At the end of a vacuum pump's shaft, inside the oil tank, something must set the oil swirling at 1,400 rpm so that it lifts the paddle of a shut-off valve beside it. The shaft ends in a shoulder with a stub 10 mm in diameter and 1.3 mm long, with two flats 7 mm apart, and an M4 thread in its centre for a screw and a 12 mm washer. Outward from the shoulder there are 11 mm before a pad on the tank's end wall. The lifted paddle comes within 25.5 mm of the shaft's axis. The oil reaches 80 °C, and 3,000 pumps a year need one each.

Four blades bent from one sheet do this without a casting or a weld. I use 1.5 mm stainless 304, laser cut, with an inside bend radius of 1.5 mm.

Each blade grows from the side of a 6 mm spoke and stands along the shaft, square to the oil's path, so it pushes oil round. It is 8 mm wide, from 15 to 23 mm radius, and its edge stands 10 mm from the web's back face, 1 mm short of the space. The outermost corner runs at 23.8 mm, which clears the lifted paddle by 1.7 mm. At 23 mm radius the speed is 3.4 m/s. Whether the swirl lifts the paddle reliably in cold oil is to be tested.

The hole copies the stub's two flats with 0.2 mm of play, so the flats drive and the screw only clamps. The sheet is 0.2 mm thicker than the stub is long, so the washer bears on it.

The part in CadQuery (millimetres):

```python
"""Impeller."""

import math

import cadquery as cq

STUB_D = 10
STUB_FLATS = 7
SHEET_R = 1.5
IMPELLER_T, IMPELLER_R, IMPELLER_HUB, SPOKE_W, BLADE_W, BLADE_H = 1.5, 23, 18, 6, 8, 10


def impeller_web():
    spoke = cq.Workplane("XY").rect(2 * IMPELLER_R, SPOKE_W).extrude(IMPELLER_T)
    bore = (
        cq.Workplane("XY")
        .circle((STUB_D + 0.2) / 2)
        .extrude(IMPELLER_T)
        .intersect(cq.Workplane("XY").box(STUB_D + 2, STUB_FLATS + 0.2, 4 * IMPELLER_T))
    )
    return (
        cq.Workplane("XY")
        .circle(IMPELLER_HUB / 2)
        .extrude(IMPELLER_T)
        .union(spoke)
        .union(spoke.rotate((0, 0, 0), (0, 0, 1), 90))
        .cut(bore)
    )


outer = SHEET_R + IMPELLER_T
side = SPOKE_W / 2
diagonal = math.sqrt(0.5)
blade = (
    cq.Workplane("YZ", origin=(IMPELLER_R, 0, 0))
    .moveTo(side, 0)
    .threePointArc((side + outer * diagonal, outer - outer * diagonal), (side + outer, outer))
    .lineTo(side + outer, BLADE_H)
    .lineTo(side + SHEET_R, BLADE_H)
    .lineTo(side + SHEET_R, outer)
    .threePointArc((side + SHEET_R * diagonal, outer - SHEET_R * diagonal), (side, IMPELLER_T))
    .close()
    .extrude(-BLADE_W)
)

impeller = impeller_web()
for angle in (0, 90, 180, 270):
    impeller = impeller.union(blade.rotate((0, 0, 0), (0, 0, 1), angle))

result = impeller
```
